- Upright of a life-size kiosk figure: it joins the hips to the shoulders and carries the electronics tray.
- Datum: underside of the horizontal foot plate (6 thick), on the figure's middle, in the plane of the tray's front.
- Foot plate: the upright stands in a hole of its own outline, 0.3 wider over all, and is welded in.
- Shoulder bar: 30 square, runs left to right behind that plane and touches it, from 253 to 283 up.
- Tray: lies against the same plane from behind. Its M4 screws sit 10 to each side, at 24 and 236 up.
- Foot plate bolts: M6, heads 10 across, 37 to each side.
- Room ahead of the plane: 60, up to the dress; 49 in the lowest 8, where the foot stands in the dress's waist opening.
- Load at the foot: 66 N m fore and aft when someone shoves the screen, 25 N m sideways when someone leans on it.
- 40 a year, indoors.

A straight member with a flat back suits both neighbours, so I take square tube, 40 x 40 x 4, in S235. The shoulder bar is welded to its rear face, and the tray lies on the same face without brackets.

Strength does not set the size. With the lower tray holes taken out, 66 N m over about 5,000 mm³ is 13 MPa. The 4 wall is there for the screws: it gives M4 one full diameter of thread, so no nuts are needed inside a closed tube.

The tube is sawn to 282. It starts 1 above the foot plate's underside, which keeps the weld from standing proud there, and ends flush with the bar's top. At 40 wide it clears the heads of the foot's bolts by 12 on each side. Four tapped holes are the only other work before welding and powder coating.

The model, in CadQuery:

```python
"""Spine. The origin is on the tube's axis, at its lower end: 20 ahead of the datum and 1 above it. x is forward, z is up."""

import cadquery as cq

BELT_Z0 = 1172
SHOULDER_Z = 1436
SKIRT_WALL = 4
WELD_SHORT = 1
PELVIS_T = 6
SPINE_W, SPINE_WALL, SPINE_R = 40, 4, 6
BAR_W = 30
TRAY_Z = 1186
TRAY_SCREWS = [(x, y) for x in (-10, 10) for y in (6, 218)]

PELVIS_Z = BELT_Z0 - SKIRT_WALL - PELVIS_T
SPINE_FOOT_Z = PELVIS_Z + PELVIS_T
SPINE_Z = SPINE_FOOT_Z + WELD_SHORT
BAR_TOP = SHOULDER_Z + BAR_W / 2
SPINE_L = BAR_TOP - SPINE_Z


def rounded_bar(width, r, length):
    return cq.Workplane("XY").rect(width, width).extrude(length).edges("|Z").fillet(r)


def box_section(width, wall, r, length):
    return rounded_bar(width, r, length).cut(rounded_bar(width - 2 * wall, r - wall, length))


SPINE_TAPS = [(-x, TRAY_Z + y - SPINE_Z) for x, y in TRAY_SCREWS]

spine = box_section(SPINE_W, SPINE_WALL, SPINE_R, SPINE_L)
taps = (
    cq.Workplane("YZ", origin=(-SPINE_W / 2, 0, 0))
    .pushPoints(SPINE_TAPS)
    .circle(4 / 2)
    .extrude(SPINE_WALL + 1)
)

result = spine.cut(taps)
```
